A steel rod crosses the open side of a wafer cassette in a spinning rotor. Wafers may touch it at low speed, and they must never touch metal. Cover it. Heights are from the base plate.

- Rod: 9.525 mm in diameter, centred 54 mm from the spin axis. A weld bead reaches up to 3 mm; a bend begins at 150.7 mm. Both ends are welded, so the cover can't slide on endwise.
- Wafers stand between 20 and 135 mm high.
- The face towards the wafers must lie 48.5 to 49.2 mm from the axis.
- Up to 66 N from 25 wafers, pressing away from the axis; 2,800 rpm.
- DI water, nitrogen at up to 80 °C, 30% peroxide.
- Fitted and renewed by hand, without adhesive.
- 200 a year, no moulds.

With both rod ends closed off, the cover has to go on sideways: a tube slit along its length. PTFE is clean against wafers and unaffected by the water, heat or peroxide. Cutting stock tube and slitting it on the mill needs no mould.

The wall is 0.3 mm, which puts the face at 48.9 mm from the axis. It also lets the tube survive fitting. Opening its mean radius from 4.9 to about 6.4 mm strains the wall by 0.15 x (1/4.9 - 1/6.4) = 0.7% on average, and somewhat more opposite the slit. PTFE springs back from about 1%; a 0.8 mm wall would reach 1.8% and stay open.

The bore is 0.1 mm under the rod's size, so the sleeve grips. The slit is 1.2 mm wide and faces away from the wafers, so spin pulls the closed side against the rod. At 147 mm long it fills the straight between bead and bend, which hold it endwise, and runs 15 mm past the last wafer.

The model, in OpenSCAD:

```openscad
// Retainer sleeve. z = 0 is its lower end, 3 mm above the base plate; the slit faces +x, away from the spin axis.

$fn = 96;

INCH = 25.4;
ROD_D = 3 / 8 * INCH;
SLEEVE_WALL = 0.3;  // light wall, which springs back once the slit has passed the rod
SLEEVE_BORE = ROD_D - 0.1;  // it grips the rod
SLEEVE_SLIT = 3 / 64 * INCH;
SLEEVE_D = SLEEVE_BORE + 2 * SLEEVE_WALL;
SLEEVE_L = 147;  // from the weld to the bend, and not round it

module sleeve() {
    linear_extrude(SLEEVE_L)
        difference() {
            circle(d = SLEEVE_D);
            circle(d = SLEEVE_BORE);
            translate([0, -SLEEVE_SLIT / 2])
                square([SLEEVE_D, SLEEVE_SLIT]);
        }
}

sleeve();
```
